- Closes an opening in the front wall of an oil-filled transformer tank and carries three tubular fuse holders, so that fuses are drawn forward and upward.
- Datum: the middle of the wall's opening, on its outer face. The opening is 390 mm wide and 132 mm high in welded steel plate.
- Holder axes lie at −130, 0 and +130 mm, rise outward at 40° and cross the wall's face at datum height. Each holder's gasket seats 50 mm out along its axis.
- Each holder has a 56 mm threaded neck, a 76 mm flange and gasket outside, and a 72 mm ring nut inside, turned with a pin spanner.
- Separate plates close the ends, 200 mm each side of the datum.
- Gas pressure reaches 50 kPa; the joint to the wall must be oil-tight.
- Inside a ventilated outdoor cabinet, −25 to 40 °C.
- 300 a year.

The brief asks for three flat, tight seats at 40° on an upright wall. One 5 mm sheet of S235 with three bends gives all three in the same plane, and it welds to the tank. At 300 a year, laser cutting and folding need no special tool.

- **Upper face:** it leans 40° from the wall, square to the holders. About 97 mm of it stays flat between the bends, enough for the 76 mm gaskets.
- **Lower face:** it meets the upper one at 90°, so it runs parallel to the holders. It lies 54 mm from their axes, which leaves 18 mm beside the 72 mm nut for the spanner.
- **Holes:** 57 mm, which gives the 56 mm necks 0.5 mm all round.
- **Flanges:** 35 mm high, lying on the wall above and below the opening for a continuous weld.
- **Strength:** across the holes, 0.75 × 0.05 MPa × 107² / 5² × 130/73 ≈ 31 MPa, far below the yield of 235.

The part in OpenSCAD (millimetres):

```openscad
// Fuse pocket. The origin is the datum; X runs along the wall, Y up it and Z outward.

$fn = 96;

HV_X = 565;
FUSE_X = [for (k = [-1, 0, 1]) HV_X + k * 130];
POCKET_T = 5;
POCKET_L = 400;
POCKET_HALF = 70;
FUSE_SLANT = 40;
POCKET_RIDGE = [-POCKET_HALF * cos(2 * FUSE_SLANT), POCKET_HALF * sin(2 * FUSE_SLANT)];
HOLDER_THREAD = 56;
edge = POCKET_HALF + 35;
eps = 0.01;

function unit(v) = v / norm(v);

// The points of an arc of radius r that rounds the corner p between a and b.
function rounded(a, p, b, r) =
    let (
        u = unit(a - p),
        w = unit(b - p),
        half = acos(u * w) / 2,
        centre = p + unit(u + w) * r / sin(half),
        first = p + u * r / tan(half) - centre,
        start = atan2(first.y, first.x),
        sweep = sign(cross(p - a, b - p)) * (180 - 2 * half),
        steps = ceil($fn * abs(sweep) / 360)
    )
    [for (i = [0 : steps]) centre + r * [cos(start + sweep * i / steps), sin(start + sweep * i / steps)]];

// A polygon; a third number rounds its corner.
module outline(corners) {
    n = len(corners);
    xy = [for (c = corners) [c.x, c.y]];
    polygon([
        for (i = [0 : n - 1])
            each corners[i].z > 0
                ? rounded(xy[(i + n - 1) % n], xy[i], xy[(i + 1) % n], corners[i].z)
                : [xy[i]]
    ]);
}

// The section of a bent sheet or bar; the metal lies to the left of the line. The inside radius is r.
module folded(line, t, r) {
    last = len(line) - 1;
    ways = [for (i = [0 : last - 1]) unit(line[i + 1] - line[i])];
    before = [for (i = [0 : last]) ways[max(i - 1, 0)]];
    after = [for (i = [0 : last]) ways[min(i, last - 1)]];
    turn = [for (i = [0 : last]) i == 0 || i == last ? 0 : cross(before[i], after[i])];

    near = [
        for (i = [0 : last])
            [line[i].x, line[i].y, turn[i] == 0 ? 0 : turn[i] > 0 ? r + t : r]
    ];
    far = [
        for (i = [last : -1 : 0])
            let (
                way = before[i] + after[i],
                across = line[i] + [-way.y, way.x] * t / (1 + before[i] * after[i])
            )
            [across.x, across.y, turn[i] == 0 ? 0 : turn[i] > 0 ? r : r + t]
    ];
    outline(concat(near, far));
}

// The middle of the pocket's upper face, seen from the pocket.
module fuse_seat(x) {
    translate([x - HV_X, (POCKET_HALF + POCKET_RIDGE.x) / 2, POCKET_RIDGE.y / 2])
        rotate([-FUSE_SLANT, 0, 0])
            translate([0, 0, POCKET_T])
                children();
}

module pocket() {
    difference() {
        rotate([90, 0, 90])
            linear_extrude(POCKET_L, center = true)
                folded([[-edge, 0], [-POCKET_HALF, 0], POCKET_RIDGE, [POCKET_HALF, 0], [edge, 0]], POCKET_T, 6);
        for (x = FUSE_X)
            fuse_seat(x)
                cylinder(h = 2 * POCKET_T + 2 * eps, r = HOLDER_THREAD / 2 + 0.5, center = true);
    }
}

pocket();
```
